This part closes the top of a multicopter's hub and takes the inward push of six arms, 2.7 kN each in hover and twice that in gusts. From the hub's centre, the arms lie at 0, 45, 135, 180, 225 and 315 degrees; each arm's clamp has 10 mm spigots, 2.8 mm high, at radii 125 and 197 mm, M4 threads 18.5 mm to both sides of each, and an M4 cap screw 28 mm to the counter-clockwise side that must be reached from above. M4 posts stand at (±199, ±80) and (±48, ±48) mm, M4 button screws at (±81, ±70) must pass through from above, a controller sits on an M3 square of 45 mm, and leads must come up from below. The canopy leaves 208 mm each way in x; 100 are needed a year, as light as possible.

The arms load this part in its own plane, so a flat 3 mm carbon-epoxy sheet suits it. It is drilled and routed in one set-up, which keeps all the arm holes true to each other.

Each inner spigot has a round 10.1 mm hole and drives the plate. It bears on about 2.4 mm of height below its chamfer: 2700 / (10 x 2.4) = 113 MPa in hover and 225 MPa in gusts, against 450 MPa for the sheet. The outer hole is a slot, 1 mm longer along the arm, so spacing errors don't force the two spigots against each other.

Screw holes are 4.5 mm for M4 and 3.4 mm for M3. The pinch bolts and button screws get 8.5 mm holes that let their heads through. A 30 mm centre hole and six windows with 8 mm corners pass leads and save weight. The outline is 410 mm wide, which leaves 3 mm to the canopy each side.

The part in CadQuery (millimetres):

```python
"""Upper plate."""

import math
import cadquery as cq


def sin(angle):
    return math.sin(math.radians(angle))


def cos(angle):
    return math.cos(math.radians(angle))


ARM_ANGLES = (0, 45, 135, 180, 225, 315)
HINGE_R = 600  # centre to the hinge's butting faces
SIDES = (1, -1)
M3, M4, M5 = 3, 4, 5
CLEAR = {M3: 3.4, M4: 4.5, M5: 5.5}
HEAD_WAY_D = 8.5  # lets an M4 head pass
INNER_L = 465
FIXED_L = 85
SOCKET_DEPTH = 65
TUBE_ROOT = HINGE_R - FIXED_L + SOCKET_DEPTH - INNER_L
PLATE_T = 3
CLAMP_SHOULDER = 2
CLAMP_R = TUBE_ROOT - CLAMP_SHOULDER
FLANGE_AT = (12, 84)
FLANGE_BOLT = 18.5
CLAMP_PINCH_Y = 28
SPIGOT_D = 10
SPIGOT_PLAY = 0.1
SPIGOT_FLOAT = 1
PLATE_OUTLINE = ((205, 100), (125, 180), (70, 125))  # one quarter
PLATE_R = 12
PLATE_WINDOWS = ((0, 82, 56, 52), (146, 51, 54, 26))  # x, y, width, height: cable ways
PLATE_CENTRE_D, WINDOW_R = 30, 8
CONTROLLER_PITCH = 45  # M3 square for the flight controller and the power board
SPACER_AT = (48, 48)
POST_AT = (199, 80)
SHELF_POST_X = 81
SHELF_POST_YS = (-70, 0, 70)


def mirrored(points):
    """Each point in all four quarters."""
    return sorted({(sx * x, sy * y) for x, y in points for sx in SIDES for sy in SIDES})


def all_round(quarter):
    """A closed outline from its first quarter, counter-clockwise."""
    half = [*quarter, *((-x, y) for x, y in reversed(quarter))]
    return [*half, *((-x, -y) for x, y in half)]


def turned(point, angle):
    return (point[0] * cos(angle) - point[1] * sin(angle), point[0] * sin(angle) + point[1] * cos(angle))


FLANGE_HOLES = [(x, s * FLANGE_BOLT) for x in FLANGE_AT for s in SIDES]
CLAMP_PINCHES = [(x, CLAMP_PINCH_Y) for x in FLANGE_AT]


def at_each_arm(points):
    """Points of a root clamp, as they lie on the hub's plates."""
    return [turned((CLAMP_R + x, y), a) for a in ARM_ANGLES for x, y in points]


CLAMP_HOLES, PINCH_WAYS, SPIGOT_HOLES = at_each_arm(FLANGE_HOLES), at_each_arm(CLAMP_PINCHES), at_each_arm([(FLANGE_AT[0], 0)])
POST_HOLES = mirrored([POST_AT, SPACER_AT])
HANGER_HOLES = mirrored([(SHELF_POST_X, SHELF_POST_YS[-1])])
CONTROLLER_HOLES = mirrored([(CONTROLLER_PITCH / 2, CONTROLLER_PITCH / 2)])
UPPER_HOLES = {CLEAR[M3]: CONTROLLER_HOLES, CLEAR[M4]: CLAMP_HOLES + POST_HOLES, HEAD_WAY_D: PINCH_WAYS + HANGER_HOLES}

spigot = SPIGOT_D + SPIGOT_PLAY
plate = (
    cq.Workplane("XY")
    .polyline(all_round(PLATE_OUTLINE))
    .close()
    .extrude(PLATE_T)
    .edges("|Z")
    .fillet(PLATE_R)
    .pushPoints([(0, 0)])
    .circle(PLATE_CENTRE_D / 2)
    .cutBlind(PLATE_T)
)
for x, y, width, height in PLATE_WINDOWS:
    windows = (
        cq.Workplane("XY")
        .pushPoints(mirrored([(x, y)]))
        .rect(width, height)
        .extrude(PLATE_T)
        .edges("|Z")
        .fillet(WINDOW_R)
    )
    plate = plate.cut(windows)

plate = plate.pushPoints(SPIGOT_HOLES).circle(spigot / 2).cutBlind(PLATE_T)
for a in ARM_ANGLES:
    plate = (
        plate.pushPoints([turned((CLAMP_R + FLANGE_AT[1], 0), a)])
        .slot2D(SPIGOT_FLOAT + spigot, spigot, a)
        .cutBlind(PLATE_T)
    )
for d, points in UPPER_HOLES.items():
    plate = plate.pushPoints(points).circle(d / 2).cutBlind(PLATE_T)

result = plate
```
